One jaw of the bag gripper turns on this shaft, and an air cylinder swings on its end. Distances run along the axis from the tool's middle; stay 5 mm short of it, for the next shaft in line begins 8 mm beyond.

- Ball bearings, 25 mm bore, at 25 and 320 mm.
- Two arm blocks, 50 mm long, at 90 and 270 mm. They seat 10 mm from the axis, each with two M8 screws 30 mm apart.
- Crank hub, 20 mm bore, from 381 to 425 mm, with a 6 × 6 × 36 mm square-ended key on the blocks' side.
- Cylinder eye, 14 mm bore, 20 mm wide, at 436.5 mm, kept on by a washer and M6 screw.

At a stall the cylinder pushes with 1.18 kN and a tie rod on the crank with 1.97 kN at 370 mm, both outward, and the crank carries 90 N m. Salty dust; 24 a year.

Both forces hang outside the last bearing. Added up, they bend the shaft there with 1.18 × 116.5 + 1.97 × 50 = 236 N m, or 154 MPa on 25 mm. At the nearest M8 hole about two thirds of the section modulus is left, and the stress is near 200 MPa. Ground 42CrMo4 bar, tempered as sold, has ample strength for that. Ground to h7, it is 0 to 0.021 mm under size and fits the bearings bare, but 5 to 8 µm of zinc adds up to 0.016 mm to the diameter and could keep it out of them. So I turn the end, mill the rest, polish 0.02 mm off the 25 mm diameter and only then zinc-plate it. That leaves it 0.004 to 0.031 mm under size.

The diameter steps down outward, 25, 20 and 14 mm, so crank and eye slide on from the end. The first shoulder stops the crank. The last journal is 20.4 mm long for a 20 mm eye, so the washer tightens on the shaft and the eye stays free to swing.

The flats are 51 mm long for 50 mm blocks. They face the same way as the keyway, so all are milled in one setting. The keyway's round ends lie beyond the key, which bears over its full 36 mm.

The part in CadQuery (millimetres):

```python
"""Pivot shaft."""

import cadquery as cq

SHAFT_D = 25
SHAFT_START = 8
SEAT_D, JOURNAL_D, FIT = 20, 14, 0.03  # lever seat and cylinder pivot; the play comes off the shaft
KEY_W = 6
KEY_L = 36
KEY_SUNK = 3.5
END_THREAD = 16  # M6 in the end of each shaft
PITCH = 90
ARM_Y = [PITCH * k for k in (1, 3)]
ARM_L = 50
ARM_SCREWS = 30  # between the two M8 screws of each block
FLAT_X, FLAT_PLAY, FLAT_THREAD = 10, 1, 13  # flats under the arm blocks
CRANK_Y = 381
CYLINDER_Y = 436.5
EYE_W = 20
THREAD_PITCH = {4: 0.7, 5: 0.8, 6: 1, 8: 1.25, 10: 1.5, 12: 1.75, 16: 2}
CORE = {4: 3.3, 5: 4.2, 6: 5, 8: 6.8, 10: 8.5, 12: 10.2}
LEAD_IN = 0.5
PIVOT_STEPS = [(SHAFT_D, CRANK_Y), (SEAT_D - FIT, CYLINDER_Y - EYE_W / 2 - 0.2), (JOURNAL_D - 2 * FIT, CYLINDER_Y + EYE_W / 2 + 0.2)]
KEY_AT = (KEY_L + KEY_W) / 2 + 0.2  # middle of the key, from the shoulder
ARM_SCREW_Y = [y + k * ARM_SCREWS / 2 for y in ARM_Y for k in (-1, 1)]


def core_depth(d, depth):
    return depth + 3 * THREAD_PITCH[d]


def tapped(d, depth):
    core, bottom = CORE[d], core_depth(d, depth)
    return (
        cq.Workplane("XZ")
        .polyline([
            (0, 0),
            (d / 2, 0),
            (d / 2, -depth),
            (core / 2, -depth),
            (core / 2, -bottom),
            (0, -bottom - 0.3 * core),
        ])
        .close()
        .revolve(360, (0, 0, 0), (0, 1, 0))
    )


part = (
    cq.Workplane("XY", origin=(0, 0, SHAFT_START))
    .circle(SHAFT_D / 2)
    .extrude(CRANK_Y - SHAFT_START)
    .edges("%CIRCLE")
    .chamfer(LEAD_IN)
)
start = CRANK_Y
for d, end in PIVOT_STEPS[1:]:
    part = (
        part.faces(">Z")
        .workplane(origin=(0, 0, start))
        .circle(d / 2)
        .extrude(end - start)
        .faces(">Z")
        .edges()
        .chamfer(LEAD_IN)
    )
    start = end

flat = cq.Workplane("XY").box(SHAFT_D, SHAFT_D, ARM_L + FLAT_PLAY, centered=(False, True, True))
for y in ARM_Y:
    part = part.cut(flat.translate((FLAT_X, 0, y)))

arm_screw = tapped(8, FLAT_THREAD).rotate((0, 0, 0), (0, 1, 0), 90)
for y in ARM_SCREW_Y:
    part = part.cut(arm_screw.translate((FLAT_X, 0, y)))

keyway = (
    cq.Workplane(cq.Plane(origin=(SEAT_D / 2 - KEY_SUNK, 0, CRANK_Y + KEY_AT), xDir=(0, 0, 1), normal=(1, 0, 0)))
    .slot2D(KEY_L + KEY_W, KEY_W)
    .extrude(SHAFT_D / 2)
)
part = part.cut(keyway)

result = part.cut(tapped(6, END_THREAD).translate((0, 0, PIVOT_STEPS[-1][1])))
```
